This hub lets a lifting arm turn endlessly on a fixed upright spindle; heights are from the column's top. It holds the cups of two tapered roller bearings, both 85 mm outside, the lower 14 mm wide with its back at 34 mm and the upper 20 mm wide with its back at 85 mm (the backs face each other), plus a 70 x 85 x 8 shaft seal from 6 mm up and a 110 mm dust cap seated at 117 mm with three M5 screws on a 48 mm radius. The arm, a tube 60 mm wide and 100 mm high centred at 60 mm, starts 48 mm from the axis and pulls outward with 11.7 kN while 1.8 kN of weight hangs on it; the bearings need regreasing in a dusty store, and 300 are made a year.

Both cups and the seal measure 85 mm outside, so one plain bore serves all three. It is finished in a single pass after the arm is welded on, because the weld would pull a finished bore out of round.

A plain bore has no shoulders. Each cup's back is therefore held by a ring and a circlip, in grooves 88.5 mm across.

The body is turned from S355 hollow bar, 110 mm outside and 112 mm long. Its 12.5 mm wall has room for the three M5 threads.

A flat milled 48 mm from the axis lets the arm tube be sawn square instead of coped. The flat is 54 mm wide and the tube 60, so a gap of under 2 mm at the tube's edges is left for the weld to fill. The wall there is 5.5 mm, and 3.75 mm behind the grooves.

An M6 hole at mid-height feeds grease between the bearings.

The part in CadQuery (millimetres):

```python
"""Slew hub. Bored through after welding, 85 P7; the cups stop on two rings, and these on circlips.
The hub's lower face is z = 0, 5 mm above the column's top."""

import cadquery as cq

lead = 0.5  # lead-in chamfer
press = 0.04  # interference of bearings and bushes
taper_outside, taper_width = 85, 17  # 32912
top_taper_width = 26  # 33110
cup_ring = (taper_outside - 0.2, 78.5, 5)  # keeps the circlip's lugs off the cage
lower_bearing_z, upper_bearing_z = 17, 111
hub_d, hub_flat = 110, 48
circlip_groove, circlip_groove_w, circlip_t = 88.5, 3.15, 3  # DIN 472, 85
hub_bottom, hub_top = 5, 117
hub_length = hub_top - hub_bottom
cup_backs = (lower_bearing_z + taper_width, upper_bearing_z - top_taper_width)
hub_seats = (cup_backs[0] + cup_ring[2] - hub_bottom, hub_top - cup_backs[1] + cup_ring[2])  # depth of each circlip
dust_cap_screw_r = 48
pitch = {3: 0.5, 5: 0.8, 6: 1, 8: 1.25, 10: 1.5, 12: 1.75, 16: 2, 20: 2.5, 24: 3}


def half_section(*points):
    """An outline of (radius, height) points, to be revolved about Z."""
    return cq.Workplane("XZ").polyline(points).close()


def tapped(d, depth):
    """A blind tapped hole below z = 0, with its core hole three pitches deeper."""
    core, floor = (d - pitch[d]) / 2, depth + 3 * pitch[d]
    return half_section(
        (0, 0), (d / 2, 0), (d / 2, -depth), (core, -depth), (core, -floor), (0, -floor - 0.6 * core)
    ).revolve(360, (0, 0, 0), (0, 1, 0))


r, seat = hub_d / 2, (taper_outside - press) / 2
hub = half_section(
    (seat + 1, 0),
    (r - 1, 0),
    (r, 1),
    (r, hub_length - lead),
    (r - lead, hub_length),
    (seat + 1, hub_length),
    (seat, hub_length - 1),
    (seat, 1),
).revolve(360, (0, 0, 0), (0, 1, 0))

for z in (hub_seats[0] + circlip_t - circlip_groove_w, hub_length - hub_seats[1] - circlip_t):
    hub = hub.cut(cq.Workplane("XY", origin=(0, 0, z)).circle(circlip_groove / 2).extrude(circlip_groove_w))

hub = hub.cut(
    cq.Workplane("XY", origin=(hub_flat, 0, 0)).box(r, hub_d, hub_length, centered=(False, True, False))
)

screw_hole = tapped(5, 15).val()
hub = hub.cut(
    cq.Workplane("XY", origin=(0, 0, hub_length))
    .polarArray(dust_cap_screw_r, 60, 360, 3)
    .eachpoint(lambda loc: screw_hole.moved(loc), True)
)

hub = hub.cut(cq.Workplane("XZ", origin=(0, -r, hub_length / 2)).circle(6 / 2).extrude(-(r - seat + 1)))

result = hub
```
